Above a furnace roof, a standard motor stands shaft down and drives a fan in the chamber below. This part is the motor's seat.

- It bridges two steel beams whose webs are 244 apart, with the fan's axis midway.
- The motor's flange face lies 83 above the roof. A cooling wheel turns below, its top at 48.
- Motor: IEC 80 B5, flange 200, spigot 130 j6 x 3.5, four holes for M10 on a circle of 165. Two holes lie in line with the beams and two across.
- The flange is 11 thick. Behind it, only 29 is free above the bolt holes.
- The motor is lowered in with its shaft and the cooling wheel, 120 in diameter, already fitted.
- Motor and fan weigh about 15 kg; starting torque is 11 N m.
- The impeller has 5 of radial clearance at 277 below the flange face, so the seat must be true.
- Made 60 times a year.

What matters here is that the motor sits true: a tilt of 1 mm across the 200 flange moves the impeller 277/200 = 1.4 mm sideways, out of 5. I use S235 plate 12 thick, cut by laser and welded between the beams. It is 244 wide to meet both webs, and 220 long, so it reaches 10 beyond the flange at each end.

The middle hole is milled to 130.12. The spigot slides in and centres the motor. The hole goes right through, so the 120 cooling wheel passes with 5 all round, and the drive can be assembled on the bench.

Four M10 threads on 165 take studs. A bolt through flange, washer and plate would be 25 long with a head of 6.4, and 31.4 does not fit in the 29 free above. The 12 mm plate gives each stud 1.2 diameters of thread. Starting torque loads each with only 11,000/(4 x 82.5) = 33 N.

The model, in CadQuery:

```python
"""Motor plate. z = 0 is its upper face, where the motor's flange sits, 83 above the roof; x runs along the beams."""

import cadquery as cq

BREAK = 0.5  # chamfer on the middle hole's upper edge
FRAME_T = 3
BRIDGE_W = 250
MOTOR_PLATE_L, MOTOR_PLATE_T = 220, 12
MOTOR_STUD = 10
IEC_MOTOR_BOLTS = 165  # bolt circle M, two holes along x and two along y
IEC_MOTOR_N = 130  # spigot diameter j6
MOTOR_SEAT = IEC_MOTOR_N + 0.12  # the spigot slides in

seat = (
    cq.Workplane("XY")
    .rect(MOTOR_PLATE_L, BRIDGE_W - 2 * FRAME_T)
    .extrude(-MOTOR_PLATE_T)
    .faces(">Z")
    .workplane(origin=(0, 0, 0))
    .hole(MOTOR_SEAT)  # IEC 80 B5 spigot
    .faces(">Z")
    .edges("%CIRCLE")
    .chamfer(BREAK)
    .faces(">Z")
    .workplane(origin=(0, 0, 0))
    .polarArray(IEC_MOTOR_BOLTS / 2, 0, 360, 4)
    .hole(MOTOR_STUD)  # M10
)

result = seat
```
